In a gel imaging cabinet a drawer runs on two ball slides, one at each side. The slides need something to be screwed to, because the side walls are too far out. Design that support, preferably one piece for both sides.

Each slide with its packing needs an upright face 192 mm from the cabinet's middle. The side wall's inner face is at 252.5 mm. Walls and floor are 1.5 mm steel. The slide is 35 mm high, its centreline 86.5 mm above the floor, and it takes three M4 screws 96 mm apart.

Worst case is the drawer fully out with 100 N pressed on a front corner of its gel window. One side then carries 35 N of drawer 137 mm ahead of the front screw, and 85 N of the person 242 mm ahead of it.

The cabinet is indoors and is wiped with water and ethanol. 600 pieces a year.

The overhanging drawer puts 0.085 × 242 + 0.035 × 137 = 25 N m on each support. Over the 192 mm between the outer screws that is a couple of about 130 N, and the slide also sits off to one side of whatever holds it. A closed box resists that twist far better than an open bracket, so this part makes one with the floor and the side wall.

It is 2 mm DC01 steel, laser cut, folded twice, welded in and powder coated. The upright web carries the slide. Its top flange reaches 60.5 mm across to the wall, and a 28 mm foot lies on the floor.

The web is 109.5 mm high. Below the top bend it is flat up to 105.5 mm, just past the slide's upper edge at 104.

The rail is 240 mm long. Its three 5.4 mm holes for M4 clinch nuts lie at the middle and 96 mm to either side, so the same piece, turned round, fits both sides.

The part in build123d (millimetres):

```python
"""Slide rail. With floor and side wall it forms a closed box.

Drawn with y = 0 on the web's slide face, 192 from the cabinet's middle, the side wall toward +y, and z = 0 on the floor.
SLIDE_Z and FLOOR_Z are heights from under the cabinet's feet.
"""

from build123d import *

WIDTH = 508
FOOT_H = 10
T = 1.5
THICK = 2
TRAY_W = 356
RAIL_L = 240
SHIM_T = 1
SLIDE_X = -150
SLIDE_Z = 98
SLIDE_T = 12.7
CABINET_HOLES = (37, 133, 229)
FIT = 0.3
CLINCH_M4 = 5.4
INSIDE = WIDTH / 2 - T
FLOOR_Z = FOOT_H + T
RAIL_Y = TRAY_W / 2 + SLIDE_T + FIT + SHIM_T
X = Vector(1, 0, 0)
Y = Vector(0, 1, 0)


def place(origin, way, along=None):
    return Location(Plane(origin, x_dir=along, z_dir=way))


def moved(places, rise=0, frame=Location(), flip=False):
    """The same places in another frame, raised along their own axes and perhaps turned over."""
    return [frame * p * Pos(0, 0, rise) * Rot(180 * flip, 0, 0) for p in places]


SLIDES = [place((SLIDE_X, s * (RAIL_Y - SHIM_T), SLIDE_Z), -s * Y, X) for s in (-1, 1)]
RAILS = [Pos(SLIDE_X + CABINET_HOLES[1], s * RAIL_Y, FLOOR_Z) * Rot(0, 0, 90 - 90 * s) for s in (-1, 1)]
RAIL_SCREWS = [s * Pos(x, 0) for s in SLIDES for x in CABINET_HOLES]


def bent(plane, points, t, length):
    """Sheet whose middle follows the points, with an inside radius of its thickness."""
    with BuildPart() as sheet:
        with BuildSketch(plane):
            with BuildLine():
                FilletPolyline(*points, radius=1.5 * t)
            trace(line_width=t)
        extrude(amount=length / 2, both=True)
    return sheet.part


def drills(places, d, reach=4):
    return [p * Solid.make_cylinder(d / 2, 2 * reach, Plane.XY.offset(-reach)) for p in places]


mid, top = THICK / 2, SLIDE_Z - FLOOR_Z + 22
with BuildPart() as rail:
    add(bent(Plane.YZ, [(INSIDE - RAIL_Y, top), (mid, top), (mid, mid), (28, mid)], THICK, RAIL_L))
    add(drills(moved(RAIL_SCREWS[3:], -SHIM_T, RAILS[1].inverse()), CLINCH_M4), mode=Mode.SUBTRACT)

result = rail.part
```
